This is the fixed friction face of a holding brake in a servo motor. Springs press a rotating disc against its rear side. Datum: that rear side, on the shaft axis, z rearward, mm.
- Disc: friction band from 69 to 87 across, pressing with 690 N; a boss 58 across reaches forward to z −2.5 and turns at up to 3,000 rpm.
- Three spacers, 8 across, stand behind at radius 48, at 30°, 150° and 270°. M4 screws pass through them from the front.
- Torque on this face: up to 10.8 N m, either way.
- Room: 111 across; a connector 19 wide, at 90° and so midway between two screws, begins at z −4.6. The screws' heads, 2.2 high, stand clear beside it.
- The running gap is 0.2, so the face must be flat.
- Dry, dusty, about 100 °C; 20,000 a year.

Flatness matters most, because any dish eats into a 0.2 mm gap. The plate is blanked from S235, tumbled, ground on both faces to 3.2 mm and blackened. That leaves 1.4 mm to the connector in front.

The bore is 62 mm: it clears the turning boss by 2 mm all round and still supports the whole friction band, which begins at 69. The outside is 107.6 mm, so 3.5 mm of metal remains outside each screw hole.

The holes are 4.5 mm for M4. At radius 48 the torque comes to 10.8 / 0.048 = 225 N, about 75 N for each screw, which the clamped joints carry by friction. A plain ring with three holes needs only one piercing and blanking tool.

CAD program (CadQuery, mm):

```python
"""Brake plate. Its front side lies on z = 0; the brief's datum, the rear side, is at z = 3.2."""

import math
import cadquery as cq

CLEAR = {2.5: 2.9, 3: 3.4, 4: 4.5, 6: 6.6, 8: 9}
FIELD_D = 107
PLATE_T, PLATE_BORE = 3.2, 62
SPACER_R = 48
SPACER_ANGLES = (30, 150, 270)


def turned(point, angle):
    c, s = math.cos(math.radians(angle)), math.sin(math.radians(angle))
    return (point[0] * c - point[1] * s, point[0] * s + point[1] * c, *point[2:])


def around(radius, angles):
    return [turned((radius, 0), angle) for angle in angles]


plate = (
    cq.Workplane("XY")
    .circle(FIELD_D / 2 + 0.3)
    .circle(PLATE_BORE / 2)
    .pushPoints(around(SPACER_R, SPACER_ANGLES))
    .circle(CLEAR[4] / 2)
    .extrude(PLATE_T)
)

result = plate
```
